- Centre of a welded, spoked wheel on a garden barrow; it turns on a fixed Ø12.7 mm axle.
- Datum: the wheel's middle plane.
- Thrust faces on the frame: 47.6 mm each side of the datum.
- A plain bush goes in each end: barrel Ø15.875 × 11.1 mm, flange Ø22.2 × 1.6 mm outside. The bushes must stay put without glue.
- The wheel needs 1 to 3 mm of end float in all.
- Six Ø7.9 mm steel spokes are welded round it at the datum, evenly spaced.
- Load: 222 N across the axle, shared by the two bushes.
- Rain; no greasing.
- 300 a year.

The faces are 95.2 mm apart. Two flanges and 2 mm of float leave 90 mm for the hub.

It is S235 steel tube, 19.05 mm outside with a 2.4 mm wall, which welds readily to the spokes. The 14.25 mm bore clears the axle by nearly 0.8 mm all round, so welding distortion there does no harm.

Each end is bored to 15.8 mm, 12 mm deep. That grips the bush by 0.075 mm, leaves 0.9 mm beyond its barrel, and keeps 1.6 mm of wall. The seats end 29 mm from the spokes, well away from the heat. A 0.4 mm chamfer at each mouth leads the bush in.

The tube is sawn a little long, faced and bored. After welding, the wheel is powder coated with the seats plugged, so the press fit stays bare metal.

CAD program (CadQuery, mm):

```python
"""Hub."""

import cadquery as cq

INCH = 25.4
HUB_D, HUB_L, HUB_CHAMFER = 3 / 4 * INCH, 90, 0.4
HUB_WALL = 2.4                                      # 13 gauge tube: its bore stays clear of the axle
BUSH_SEAT = (15.8, 12)                              # diameter and depth, in each end of the hub: a press fit

hub = (
    cq.Workplane("XY")
    .cylinder(HUB_L, HUB_D / 2)
    .faces(">Z").workplane()
    .hole(HUB_D - 2 * HUB_WALL)
    .faces(">Z").workplane()
    .hole(*BUSH_SEAT)
    .faces("<Z").workplane()
    .hole(*BUSH_SEAT)
    .faces("<Z or >Z").edges()
    .chamfer(HUB_CHAMFER)
)

result = hub
```
